- Job: keep spray and wash water from rising between a drone's lower plate and the skirt of its canopy. One seal covers the stretch between two neighbouring arms.
- Datum: the aircraft's vertical axis and the plate's underside.
- Plate edge: octagon, 354 mm across flats, with rounded corners whose centres lie on an octagon 224 mm across flats. At each arm a tab, 51.6 mm wide and centred on the arm, stands 3.4 mm out from the flat. It carries the arm's own seal, which fills the skirt's notch above the plate.
- Skirt: the same corner centres, 359.5 mm across flats inside, measured 2 mm below the plate. It is 1.5 mm plastic and must not be pushed out of shape.
- Arms: they leave 45 degrees to either side of the seal's middle, square to flats. The skirt has a 53 mm wide notch at each.
- The canopy comes off from above for service and goes back on.
- Outdoors, 10 to 40 °C, crop chemicals.
- 1200 a year.

The gap to close is about 2.8 mm, and the skirt is too thin to press on solid rubber. I use closed-cell EPDM sponge, which yields easily and takes up hardly any water.

The seal is a flat strip, 4 mm thick, cut with a steel-rule die. It follows the octagon from 172 to 180.7 mm off the axis. The inner 5 mm lies under the plate, where it is glued. The outer edge stands about 0.9 mm beyond the skirt's inner face, so the skirt squeezes it sideways as the canopy goes on. All corner arcs share the plate's centres, which keeps the width at 8.7 mm and the squeeze even round the corners.

The ends are cut parallel to the arms, 23 mm from their axes. The skirt's notch begins at 26.5 mm, so the seal runs 3.5 mm past the skirt's end, 2.8 mm of it under the plate's tab, and leaves no gap from below.

One way in stays open, so the job is not fully done. Beside each tab, above the sponge, there is a slit 26.5 - 25.8 = 0.7 mm wide through the plate's thickness of 2.3 mm. Wash water can enter it from the side and rise behind the skirt. Each end of the seal must get a block of the same sponge, 2.3 mm thick, 5 mm long and 3.7 mm wide, glued on top of the strip in the corner between the tab and the plate's flat. The skirt then squeezes it as it does the strip, and the arm's seal lies on it.

The part in OpenSCAD (millimetres):

```openscad
// Rim seal. Its underside is on z = 0; the plate's underside is at z = 4.

$fn = 360;

canopy_core = 112; // the corner radii have their centres on this octagon
// sponge under the plate's edge, pressed by the skirt from arm to arm
rim_seal_r = [172, 180.7];
rim_seal_t = 4;
rim_seal_end = 23;

// half is the distance from the centre to a flat
module octagon(half, corner) {
    offset(r = corner)
        rotate(22.5)
            circle(r = (half - corner) / cos(22.5), $fn = 8);
}

// Closed-cell EPDM sponge; it lies about the x axis, between two arms
inner = rim_seal_r[0];
outer = rim_seal_r[1];
start = rim_seal_end / sin(45);

linear_extrude(height = rim_seal_t)
    intersection() {
        difference() {
            octagon(outer, outer - canopy_core);
            octagon(inner, inner - canopy_core);
        }
        polygon([[start, 0], [start + outer, -outer], [start + outer, outer]]);
    }
```
